A dry transformer's laminated core stands on two steel channels, with one of these between core and channel at each. The core may be earthed only by its own strap, so nothing here may conduct.

The gap is 10 mm high. Below is the channel's flat back, 160 mm wide. Above, the core's lower yoke crosses it at a right angle. The yoke's lowest face is 68 mm wide, and from there its sides step up and out to 222 mm. Two steel clamps limit the room along the channel to 242 mm, centred under the yoke.

The core's steel weighs 0.0392 m² × 5.86 m × 7,650 kg/m³ = 1.76 t. Let the two carry all of it, 8.6 kN each, for the life of the transformer and without settling.

We build 150 transformers a year, so 300 pieces.

It has to insulate and stay exactly 10 mm thick under a lasting load. Rubber would insulate too, but it would creep. G10, glass cloth in epoxy, hardly creeps, and strip of 10 mm fills the gap as bought. The pad is just sawn to size, with no holes and no finish.

It measures 200 × 120 mm. The 120 mm lie across the channel, 20 mm inside each edge. Only the yoke's 68 mm face bears on it, so the pressure is 8,600 / (68 × 120) = 1.1 MPa, very little for this laminate.

The 200 mm lie along the channel, with 21 mm free to each clamp. They reach 66 mm beyond the bearing face on both sides, so there is laminate between the channel and most of the yoke's stepped underside as well.

The part in FreeCAD (millimetres):

```python
"""Yoke pad."""

import FreeCAD as App
import Part
from FreeCAD import Vector

YOKE_PAD = 10
YOKE_PAD_SIZE = (200, 120)


def make_yoke_pad():
    x, y = YOKE_PAD_SIZE
    return Part.makeBox(x, y, YOKE_PAD, Vector(-x / 2, -y / 2, 0))


result = make_yoke_pad()
Part.show(result)
```
